- Passes a push from the underside of a window cleaning robot to a small switch on its circuit board.
- Datum: outer face of the underside, heights measured inward.
- Guide: a 3.4 mm hole through floor and boss, 4 mm long.
- Switch: its key is 3 mm across, on the hole's axis, with its free tip at 5.0 mm. It has a stroke of 1.3 mm and needs 1.6 N. The board is at 10 mm.
- The button must not stand out, or it could be pressed by accident; it must not rattle or drop out.
- Splashes of cleaning fluid.
- 200,000 a year.

This is a small pin with a head on the inside, moulded in ABS.

The pin is 2.9 mm across, so it moves freely in the 3.4 mm hole. It ends 0.1 mm inside the outer face, where nothing presses it by accident. A pointed tool pushes it.

From 4 mm inward it widens to 5.6 mm. That shoulder rests on the boss and keeps the button from falling out. A socket, 0.8 mm deep, takes the switch's key. At 2.95 mm it is a light press on the 3 mm key and keeps the two in line. The press resists more than the switch's 1.6 N, so the key does not go in by itself when the board is lowered: it stays at the socket's mouth, at 6.1 mm, and the switch is held down by 1.1 mm of its 1.3. Once the board is screwed down, the pin must therefore be pushed in firmly, until its end is 1.1 mm inside the outer face and the key is home.

The socket's floor lies at 5.3 mm, where the key's free tip would be at 5.0. The switch is thus always pressed by 0.3 mm, which takes up tolerances and stops any rattle. A stroke of 1 mm remains.

The part in build123d (millimetres):

```python
"""Reset button."""

import math
from build123d import *

DRAFT = 0.75
HERE = [(0, 0)]
FLOOR_Z = 9
RESET_D = 3.4
TACT_HEIGHT = 5
TACT_PRELOAD = 0.3
KEY_GRIP = 0.8
KEY_SOCKET = 2.95  # a light press on the 3 mm key; the shoulder keeps the button in
TACT_FITTED = TACT_HEIGHT - TACT_PRELOAD
BOARD_Z = 19


def disc(d):
    with BuildSketch() as sketch:
        Circle(d / 2)
    return sketch.sketch


def outline(points, r=0):
    """A closed figure. A point of four numbers is an arc: through the first two, to the last two."""
    with BuildSketch() as sketch:
        with BuildLine():
            for start, end in zip(points, points[1:] + points[:1]):
                if len(end) == 4:
                    ThreePointArc(start[-2:], end[:2], end[2:])
                else:
                    Line(start[-2:], end)
        make_face()
        if r:
            fillet(sketch.vertices(), r)
    return sketch.sketch


def block(sketch, z0, z1, angle=DRAFT):
    """The sketch extruded from z0 to z1; it narrows toward z1 by the draft angle."""
    up = (0, 0, math.copysign(1, z1 - z0))
    with BuildPart() as part:
        extrude(Pos(0, 0, z0) * sketch, abs(z1 - z0), dir=up)
        if angle:
            draft([f for f in part.faces() if abs(f.normal_at().Z) < 0.5], Plane((0, 0, z0), z_dir=up), angle)
    return part.part


def turned(points):
    """A figure of (radius, z) revolved about Z."""
    with BuildPart() as part:
        revolve(Plane.XZ * outline(points), Axis.Z)
    return part.part


def placed(shape, at):
    return [(Pos(spot) if isinstance(spot, tuple) else spot) * shape for spot in at]


def sink(sketch, z0, z1, angle=DRAFT, at=HERE):
    add(placed(block(sketch, z0, z1, angle), at), mode=Mode.SUBTRACT)


top = BOARD_Z - TACT_FITTED - FLOOR_Z
with BuildPart() as part:
    add(turned([(0, 0.1), (RESET_D / 2 - 0.5, 0.1), (RESET_D / 2 - 0.3, 0.4), (RESET_D / 2 - 0.25, 4), (2.8, 4), (2.8, top + KEY_GRIP), (0, top + KEY_GRIP)]))
    sink(disc(KEY_SOCKET), top + KEY_GRIP, top, 0)  # socket on the switch's key

result = part.part
```
